Over the open lift screw of a sewer crawler lies a guard that also takes the rope when the crawler is lowered into a manhole. It rests on two blocks of equal height with M3 threads 14 mm apart across, in two rows 67.4 mm apart. Measured forward from the rear row, a 5 mm thick lifting eye, to be welded on, has its hole's centre at 24 mm and its foot from 5 to 48 mm. The guard has to cover the screw from 21 mm behind the rear row to 7 mm ahead of the front one. A cable plug's 15 mm ring lies above it from 71 to 80 mm, its axis 11 mm over the blocks. The rope pulls up with 630 N, twice the crawler's weight, in sewage and grit; 200 a year.

The rope decides the thickness. Of its 630 N, the front screws take 630 × 24 / 67.4 = 224 N. The plate bends most where the eye's foot ends, 19.4 mm short of them: 4.35 N·m. On a section 31 × 3 mm that is 93 MPa. A 2 mm sheet would see 210 MPa, about the yield of 304, so the guard is 3 mm thick.

Stainless 304 welds to the eye and needs no coating in sewage. A flat outline, 31 × 95.4 mm, comes straight off the laser.

A slot of 5.3 × 16.3 mm takes a tab of the eye and places it for welding. A notch in the front edge, 9 mm wide and 4.5 deep, makes room under the plug's ring, which would otherwise pass only 0.5 mm above the plate.

The part in CadQuery (millimetres):

```python
"""Screw guard. y runs forward, and the rear row of screws lies at y = -14; z = 0 is the underside, which rests on the blocks."""

import math
import cadquery as cq

CLEARANCE = {2: 2.4, 2.5: 2.9, 3: 3.4, 4: 4.5, 5: 5.5, 6: 6.6, 8: 9}  # ISO 273 medium
LOWER_PIVOT = (-84, 287)
FOLDED = 3
CRANK_R = 36
CRANK_ANGLE = 42
PUSH_L = 96
TOWER_W = 36
TOWER_FRONT = -35
TOWER_EDGE = 2.5
SCREW_Z = 316
YOKE_L = 18
END_L = 14
GUARD_SCREWS = 7
GUARD_REAR_Y = -14
GUARD_T = 3
GUARD_NOTCH = (9, 9, 3)
HOIST_Y = 10
HOIST_T = 5
HOIST_TAB = 16
HOIST_PLAY = 0.3


def polar(radius, angle, centre=(0, 0)):
    return centre[0] + radius * math.cos(math.radians(angle)), centre[1] + radius * math.sin(math.radians(angle))


def yoke_y(lift):
    """Where the yoke stands when the links have risen by that angle."""
    y, z = polar(CRANK_R, FOLDED + CRANK_ANGLE + lift, LOWER_PIVOT)
    return y + math.sqrt(PUSH_L**2 - (SCREW_Z - z) ** 2)


END_Y = yoke_y(0) + YOKE_L / 2


def round_rect(width, height, radius, y=0):
    return (
        cq.Workplane("XY", origin=(0, y, 0))
        .rect(width, height)
        .extrude(GUARD_T)
        .edges("|Z")
        .fillet(radius)
    )


END_SCREW_AT = (0, END_Y + END_L / 2)
GUARD_HOLES = [(k * GUARD_SCREWS, y) for y in (GUARD_REAR_Y, END_SCREW_AT[1]) for k in (-1, 1)]


def make_screw_guard():
    front = END_Y + END_L
    return (
        round_rect(TOWER_W - 2 * TOWER_EDGE, front - TOWER_FRONT, 3, (front + TOWER_FRONT) / 2)
        .cut(round_rect(*GUARD_NOTCH, front))
        .faces(">Z")
        .workplane(origin=(0, 0, GUARD_T))
        .pushPoints([(0, HOIST_Y)])
        .rect(HOIST_T + HOIST_PLAY, HOIST_TAB + HOIST_PLAY)
        .cutThruAll()
        .faces(">Z")
        .workplane(origin=(0, 0, GUARD_T))
        .pushPoints(GUARD_HOLES)
        .hole(CLEARANCE[3])
    )


result = make_screw_guard()
```
